A strain wave gear in a robot's ankle needs a closed input side that carries its fast shaft. All heights count outward from the gear's input face. The gear has a 43 mm bore there, with an O-ring groove between 44.8 and 47.6 mm diameter, and its spinning wave generator lies 3 mm below the face. Round that, the rim of its flexspline, 42.4 mm in diameter, ends 2.5 mm below the face and turns too. The ankle's body, 10 mm thick, is screwed onto the face; it has a 49 mm recess, 2 mm deep, and then a 28 mm bore, and must be centred on the gear. The shaft has a 10 mm journal for two 6800 bearings (19 mm outside, 5 mm wide), with a shoulder at -2 mm. A belt pulls on it with about 110 N at 20 mm, and its pulley begins at 12.5 mm. The shaft turns at up to 3,000 rpm, and the gear's grease must stay in. Make 20 a year.

Everything here is round and has to run true, so the housing is turned from 6061-T6.

A 43 mm spigot, 2 mm long, centres it in the gear, and a 28 mm hub centres the ankle's body on the housing. Both have 0.04 mm of play. Between them a lid of 48.6 × 2 mm covers the O-ring. It fills the body's recess and is clamped there, so the housing needs no screws of its own.

The hub runs from -2 to 12 mm, which uses nearly all the length between wave generator and pulley. The bearings sit at its two ends, 9 mm apart from middle to middle, against a 4 mm land with a 16 mm bore. With the belt 19.5 mm from the inner bearing, the outer one carries 110 × 19.5 / 9 = 240 N.

The seats are 0.008 mm tight, so that the outer rings don't creep. The bearings must be ordered sealed, to keep the grease in, and with C3 clearance: their inner rings are tight on the shaft too, and both fits together take about 0.01 mm of their play.

The part in CadQuery (millimetres):

```python
"""Input housing 17."""

import cadquery as cq

LEAD = 0.5   # lead-in chamfer of seats, spigots and shafts
SLIP = 0.04  # play of a spigot in its seat
TIGHT = 0.008  # interference of a bearing ring: k5 on its shaft, N7 in a turned housing, each against a shoulder
BORE = 43
PLATE, HUB_D, SPIGOT, LID_T, LID_RIM = 10, 28, 2, 2, 3
REACH = PLATE  # from a reducer's case to the far face of a plate that it stands on
BEARINGS = {"6800": (10, 19, 5)}

_, ring, width = BEARINGS["6800"]
outside, tip = ring - TIGHT, REACH + 2

lid = BORE + 2 * LID_RIM - 0.4
housing = (
    cq.Workplane("XY")
    .circle(lid / 2)
    .extrude(LID_T)
    .faces(">Z")
    .edges()
    .chamfer(0.3)
    .faces("<Z")
    .workplane()
    .circle((BORE - SLIP) / 2)
    .extrude(SPIGOT)
    .faces(">Z")
    .workplane()
    .circle((HUB_D - SLIP) / 2)
    .extrude(tip - LID_T)
    .faces(">Z")
    .workplane()
    .hole(16)
    .faces(">Z")
    .workplane()
    .hole(outside, width)
    .faces("<Z")
    .workplane()
    .hole(outside, width)
    .faces("<Z or >Z")
    .edges()
    .chamfer(LEAD)
)

result = housing
```
